A brake lever's blade rattles on its pivot unless something holds it outward. I need a spring for that: at least 30 N·mm at rest, still working when the blade is pulled 42° further. It gets wet and salty. 100,000 a year.

Datum is the pivot axis, z; the blade is pulled anticlockwise seen from +z. The blade has a ring groove round its eye, radius 4.9 to 6.9 mm, with its floor at z = -2. The fork's cheek is at z = -5. From the groove a slot 2 mm wide runs from (-4.2, -4.2) to (1.3, -8.6) and can take one end. The other end can bear on the fork's floor, the plane y = 14.5. Keep off the cylinder's mouth there, a 12 mm hole centred on x = 13.5, z = 0.

The room is a ring 3 mm high, which suits a torsion coil lying round the eye. It is stainless 301 wire, 0.8 mm, in 2.3 turns at 0.85 mm pitch, so it stands 2.75 mm high.

Wound up 50° at rest it gives 190,000 x 0.8⁴ x 0.87 / (64 x 11.6 x 2.5), about 36 N·mm, with the legs counted as part of the 2.5 turns.

Pulling the blade winds the coil tighter. From a mean radius of 5.8 mm it shrinks to about 5.5, so its inside still clears the 4.9 mm eye.

One leg runs 7 mm straight into the blade's slot. The other goes to the fork's floor and has a 26° knee. Without the knee it would land near x = 14, in the cylinder's mouth; with it the tip bears at x = 8, on solid metal.

CAD program (FreeCAD, mm):

```python
"""Return spring."""

import FreeCAD as App
import Part
from FreeCAD import Vector
from math import cos, radians, sin

RETURN_R = 5.8
RETURN_WIRE = 0.8
RETURN_PITCH = 0.85
RETURN_Z = -4.55
RETURN_START, RETURN_WRAP, BLADE_LEG = 119, 826, 7  # degrees at which the coil starts and through which it runs
BODY_LEG, KNEE_ANGLE, KNEE_R = (7.5, 5.9), 26, 2.4  # before and after its knee; its tip bears on the fork's floor


def polar(radius, angle, centre=(0, 0)):
    return (centre[0] + radius * cos(radians(angle)), centre[1] + radius * sin(radians(angle)))


knee_centre = (RETURN_R + KNEE_R, -BODY_LEG[0])
knee_start = Vector(RETURN_R, -BODY_LEG[0], 0)
knee_middle = Vector(*polar(KNEE_R, 180 + KNEE_ANGLE / 2, knee_centre))
knee_end = Vector(*polar(KNEE_R, 180 + KNEE_ANGLE, knee_centre))
tip = knee_end + Vector(*polar(BODY_LEG[1], 270 + KNEE_ANGLE))


def return_spring_path():
    """From the tip on the fork's floor to the tip in the blade's groove."""
    coil = Part.makeHelix(RETURN_PITCH, RETURN_PITCH * RETURN_WRAP / 360, RETURN_R).Edges[0]
    coil_end = coil.valueAt(coil.LastParameter)
    return Part.Wire(
        [
            Part.makeLine(tip, knee_end),
            Part.Arc(knee_end, knee_middle, knee_start).toShape(),
            Part.makeLine(knee_start, Vector(RETURN_R, 0, 0)),
            coil,
            Part.makeLine(coil_end, coil_end + Vector(*polar(BLADE_LEG, RETURN_WRAP + 90))),
        ]
    )


profile = Part.Wire([Part.makeCircle(RETURN_WIRE / 2, tip, knee_end - tip)])
result = return_spring_path().makePipeShell([profile], True, False)
result = result.rotated(Vector(0, 0, 0), Vector(0, 0, 1), RETURN_START).translated(Vector(0, 0, RETURN_Z))
Part.show(result)
```
